The oil-filled neck of a robot's wrist has a round opening that must be closed and sealed, and the same part carries the two end-stop buffers of the tilting hand. The seat is a flat face, sunk in a recess 120 mm across, with a 104 mm bore through a 15 mm wall, and four M4 threads on a 112 mm circle, at 45° to the vertical. Measured from the bore's centre, the hand strikes 42 mm above or below it with up to 11 kN, on one buffer at a time; the blow leans up to 36° from the bore's axis, toward the centre. Each buffer is 20 mm across with an M6 stud 10 mm long, and its foot must stand 8 mm in front of the seat, so that the hand meets it just beyond its travel. Oil is filled in through this part with M14 × 1.5 screw plugs of 19 mm head, while air escapes. Yearly need: 1,500.

A buffer hit pushes the lid on to its seat with about 9 kN, and sideways with 6.5 kN. The spigot passes the sideways share to the bore, since it has only 0.05 mm of play all round and the screws have 0.25 mm, so the four M4 screws only hold it shut. The blow lands 42 mm from the centre, 10 mm inside the edge of the bore, which keeps the bending small. A solid disc suits this: an 8 mm flange and a 12 mm spigot, 20 mm thick together.

It is turned from 6061, so spigot, groove and face are concentric. The flange is 119 mm across, just enough for 7 mm screw heads on the 112 mm circle.

A groove in the middle of the spigot holds a 2 mm O-ring in 1.6 mm of depth, squeezed by a fifth. The buffers' M6 holes are blind and end about 4.5 mm short of the oil.

Two M14 × 1.5 threads go right through, 28 mm to each side: one for filling, one to let the air out. They stay clear of the buffers above and below.

The part in build123d (millimetres):

```python
"""Fork lid. The origin is the bore's centre on the seat face; y is up, and z points out toward the hand."""

import math
from collections import namedtuple
from build123d import *

LEAD_IN = 0.5
PITCH = {3: 0.5, 4: 0.7, 5: 0.8, 6: 1, 8: 1.25, 10: 1.5, 12: 1.75, 14: 1.5, 23: 1, 25: 1.5, 27: 1}
TAP_DRILL = {3: 2.5, 4: 3.3, 5: 4.2, 6: 5, 8: 6.8, 10: 8.5, 12: 10.2, 14: 12.5}
CLEARANCE = {3: 3.4, 4: 4.5, 5: 5.5, 6: 6.6, 8: 9, 10: 11, 12: 13.5, 20: 22}
LID_D = 119
LID_BORE = 104
LID_T = 8
LID_SPIGOT = 12
LID_PCD = 112
LID_PLUG_X = 28
RING_GROOVE = (1.6, 2.65)
Buffer = namedtuple("Buffer", "d height m stud")
WRIST_BUFFER = Buffer(20, 20, 6, 10)
WRIST_BUFFER_Z = 42
Z = Vector(0, 0, 1)
CUT = Mode.SUBTRACT
Hole = namedtuple("Hole", "at d depth tap thread flat", defaults=(0, 0, False))  # at: its z points out of the mouth
Seat = namedtuple("Seat", "at steps cored over")  # steps: (diameter, depth); over: how much metal stands above its face


def cos(degrees):
    return math.cos(math.radians(degrees))


def tan(degrees):
    return math.tan(math.radians(degrees))


def up(z):
    return Pos(0, 0, z)


def ring(place, pcd, count, start=0):
    return [place * Rot(0, 0, start + k * 360 / count) * Pos(pcd / 2, 0) for k in range(count)]


def rod(d, z0, z1, place=Pos()):
    return place * Solid.make_cylinder(d / 2, abs(z1 - z0), Plane.XY.offset(min(z0, z1)))


def block(x0, x1, y0, y1, z0, z1):
    return Solid.make_box(x1 - x0, y1 - y0, z1 - z0, Plane((x0, y0, z0)))


def turned(points, place=Pos(), angle=360):
    """The section (radius, z) swept round z."""
    return place * Solid.revolve(Face(Wire.make_polygon([(r, 0, z) for r, z in points])), angle, Axis.Z)


def broken(points, size=LEAD_IN):
    """The same section, drawn anticlockwise, with its outside corners chamfered."""
    out = []
    for a, b, c in zip(points[-1:] + points[:-1], points, points[1:] + points[:1]):
        u, v = Vector(b) - Vector(a), Vector(c) - Vector(b)
        if b[0] > 0 and u.cross(v).Z > 0 and abs(u.dot(v)) < 1e-9 and min(u.length, v.length) > 2 * size:
            out += [tuple(Vector(b) - u.normalized() * size)[:2], tuple(Vector(b) + v.normalized() * size)[:2]]
        else:
            out.append(b)
    return out


def washer(bore, d, z0, z1, edge=0):
    points = [(bore / 2, z0), (d / 2, z0), (d / 2, z1), (bore / 2, z1)]
    return turned(broken(points, edge) if edge else points)


def wrap(circles, grow=0):
    """Round circles (u, v, radius; negative for a hollow corner), anticlockwise: each arc's start, middle, end and radius."""
    circles = [(u, v, r + grow) for u, v, r in circles]
    ways = [math.atan2(b[1] - a[1], b[0] - a[0]) - math.acos((a[2] - b[2]) / math.hypot(b[0] - a[0], b[1] - a[1])) for a, b in zip(circles, circles[1:] + circles[:1])]
    arcs = []
    for (u, v, r), a, b in zip(circles, ways[-1:] + ways[:-1], ways):
        sweep = (b - a) % math.tau if r > 0 else -((a - b) % math.tau)
        arcs.append((*[(u + r * math.cos(a + sweep * f), v + r * math.sin(a + sweep * f)) for f in (0, 0.5, 1)], r))
    return arcs


def outline(circles, grow=0):
    arcs, edges = wrap(circles, grow), []
    for arc, after in zip(arcs, arcs[1:] + arcs[:1]):
        edges += [Edge.make_three_point_arc(*arc[:3]), Edge.make_line(arc[2], after[0])]
    return Wire(edges)


def prism(circles, z0, z1, place=Pos(), grow=0, draft=0):
    """The outline from z0 to z1, narrowing toward z1 by the draft."""
    if not draft:
        return place * Solid.extrude(up(z0) * Face(outline(circles, grow)), Z * (z1 - z0))
    return place * Solid.extrude_taper(up(z0) * Face(outline(circles, grow)) if z1 > z0 else -(up(z0) * Face(outline(circles, grow))), Z * (z1 - z0), draft)


def tapped(places, m, thread, through=0):
    return [Hole(p, TAP_DRILL[m], through or thread + math.ceil(2 * PITCH[m]), m, thread) for p in places]


def bored(places, d, depth, flat=False):
    return [Hole(p, d, depth, flat=flat) for p in places]


def hole_shape(h):
    point = 0 if h.flat else h.d / 2 / tan(59)
    thread = [(h.d / 2, -h.thread), (h.tap / 2, -h.thread)] if h.tap and h.thread < h.depth else [(h.tap / 2, -h.depth)] if h.tap else []
    return turned([(0, -h.depth - point), (h.d / 2, -h.depth), *thread, ((h.tap or h.d) / 2, LEAD_IN), (0, LEAD_IN)], h.at)


def seat_shape(s):
    """A face or a stepped bore; each bore has a lead-in."""
    points, top = [(0, s.over)], s.over
    for d, depth in s.steps:
        points += [(d / 2 + LEAD_IN, top), (d / 2, top - LEAD_IN)] if top <= 0 else [(d / 2, top)]
        points.append((d / 2, top := -depth))
    return turned(points + [(0, top)], s.at)


def machine(*features):
    """Cuts seats and holes from the part that is being built."""
    for group in features:
        add([seat_shape(f) if isinstance(f, Seat) else hole_shape(f) for f in group], mode=CUT)


def spline_flanks(s, play=0):
    """The root, pitch and tip point of each flank, anticlockwise; a tooth stands on +x."""
    pitch = s.module * s.teeth / 2
    base = pitch * cos(20)
    involute = lambda r: math.tan(math.acos(min(base / r, 1))) - math.acos(min(base / r, 1))
    half = lambda r: (math.pi * s.module / 4 + play / 2) / pitch + involute(pitch) - involute(r)
    radii = [pitch + h * s.module for h in (-1.25, 0, 1.25)]
    return [[(r * math.cos(a := math.tau * k / s.teeth + side * half(r)), r * math.sin(a)) for r in radii[::-side]] for k in range(s.teeth) for side in (-1, 1)]


def splined(s, z0, z1, play=0):
    flanks = spline_flanks(s, play)
    edges = [e for a, b in zip(flanks, flanks[1:] + flanks[:1]) for e in (Edge.make_three_point_arc(*a), Edge.make_line(a[2], b[0]))]
    return Solid.extrude(up(z0) * Face(Wire(edges)), Z * (z1 - z0))


def spline_d(s):
    return s.module * (s.teeth + 2)


SIDE = Plane.YZ.location  # u along y, v along z, depth along x
Flat = namedtuple("Flat", "z0 z1 x")
Groove = namedtuple("Groove", "z0 z1 d")
Teeth = namedtuple("Teeth", "z0 z1 splines")


def stepped(outside, inside):
    """A section from diameters and the z at which each ends: (z0, d, z1, d, z2, ...)."""
    line = lambda row: [(row[k] / 2, row[k + j]) for k in range(1, len(row), 2) for j in (-1, 1)]
    return broken(line(outside) + line(inside)[::-1], LEAD_IN - 0.2)


def lathe_piece(section, cuts=(), holes=()):
    with BuildPart() as piece:
        with BuildSketch(Plane.XZ):
            Polygon(*section, align=None)
        revolve(axis=Axis.Z)
        for cut in cuts:
            if isinstance(cut, Flat):
                add(block(cut.x, 40, -40, 40, cut.z0, cut.z1), mode=CUT)
            elif isinstance(cut, Groove):
                add(washer(cut.d, cut.d + 20, cut.z0, cut.z1), mode=CUT)
            elif isinstance(cut, Teeth):
                add(rod(2 * spline_d(cut.splines), cut.z0, cut.z1) - splined(cut.splines, cut.z0, cut.z1), mode=CUT)
            else:
                add(prism([(0, z, cut.width / 2) for z in (cut.z0, cut.z1)], cut.x, cut.x + 40, SIDE), mode=CUT)
        if holes:
            machine(holes)
    return piece.part


def ring_groove(d, z):
    return Groove(z - RING_GROOVE[1] / 2, z + RING_GROOVE[1] / 2, d - 2 * RING_GROOVE[0])


LID_BUFFERS = [Pos(0, u * WRIST_BUFFER_Z, LID_T) for u in (-1, 1)]
LID_PLUGS, LID_BOLTS = [Pos(u * LID_PLUG_X, 0, LID_T) for u in (-1, 1)], ring(up(LID_T), LID_PCD, 4, 45)  # one fills the neck with oil, the other lets its air out meanwhile
FORK_LID = (stepped((-LID_SPIGOT, LID_BORE - 0.1, 0, LID_D, LID_T), (-LID_SPIGOT, 0, LID_T)), [ring_groove(LID_BORE, -LID_SPIGOT / 2)],
            tapped(LID_BUFFERS, WRIST_BUFFER.m, WRIST_BUFFER.stud + 2) + tapped(LID_PLUGS, 14, LID_T + LID_SPIGOT + 3, LID_T + LID_SPIGOT + 4) + bored(LID_BOLTS, CLEARANCE[4], LID_T + 1))

result = lathe_piece(*FORK_LID)
```
